Thin leads run in an open channel on the underside of a stage's base, which is then bolted onto a flat plate in a vacuum chamber. Something must keep them in while the stage is lifted and turned over. Distances are from the M3 thread that holds each piece.
- Channel: 6 mm wide, centred 7 mm from the thread, running square to the line through both.
- Leads: 1 mm in diameter, PTFE covered, up to four side by side.
- At two of the seven places a plastic socket, with a flange 5.8 mm across, sits 15.1 mm from the thread and must be held up as well; its flange lies 2.8 mm inside the underside.
- The base can be recessed by 2.8 mm, over a strip 9 mm wide. Nothing, screw head included, may stand out of it.
- Seven per stage, so 1,400 a year.

One flat strap serves all seven places if it is long enough for the socket. It runs from the M3 hole across the channel to a round end centred 15.1 mm away, over the socket's flange. At the other places that end simply rests on the far side of the channel.

It is 7 mm wide, so it covers the 5.8 mm flange, and 22.1 mm long with full round ends. Thickness comes from the recess: 0.91 mm of sheet plus a 1.65 mm button head is 2.56 mm, which leaves 0.24 mm to the chamber plate.

I laser-cut it from 304 stainless sheet with its 3.4 mm hole in the same cut. It needs no bend, since the recess floor already holds it level. The edges must be deburred, because the leads touch them.

The model, in FreeCAD:

```python
"""Cable clip."""

import FreeCAD as App
import Part
from FreeCAD import Vector

CLEAR = {2.5: 2.9, 3: 3.4, 4: 4.5, 5: 5.5}
WIDTH = 60
CLIP_Y = -8
CLIP_W = 7
CLIP_T = 0.91
FOOT_Y = 6.9
CLIP_SPAN = CLIP_Y + WIDTH / 2 - FOOT_Y

r = CLIP_W / 2
outline = Part.Wire([
    Part.Arc(Vector(r, 0, 0), Vector(0, r, 0), Vector(-r, 0, 0)).toShape(),
    Part.LineSegment(Vector(-r, 0, 0), Vector(-r, -CLIP_SPAN, 0)).toShape(),
    Part.Arc(Vector(-r, -CLIP_SPAN, 0), Vector(0, -CLIP_SPAN - r, 0), Vector(r, -CLIP_SPAN, 0)).toShape(),
    Part.LineSegment(Vector(r, -CLIP_SPAN, 0), Vector(r, 0, 0)).toShape(),
])
clip = Part.Face(outline).extrude(Vector(0, 0, CLIP_T))
clip = clip.cut(Part.makeCylinder(CLEAR[3] / 2, CLIP_T + 2, Vector(0, 0, -1)))

result = clip
Part.show(result)
```
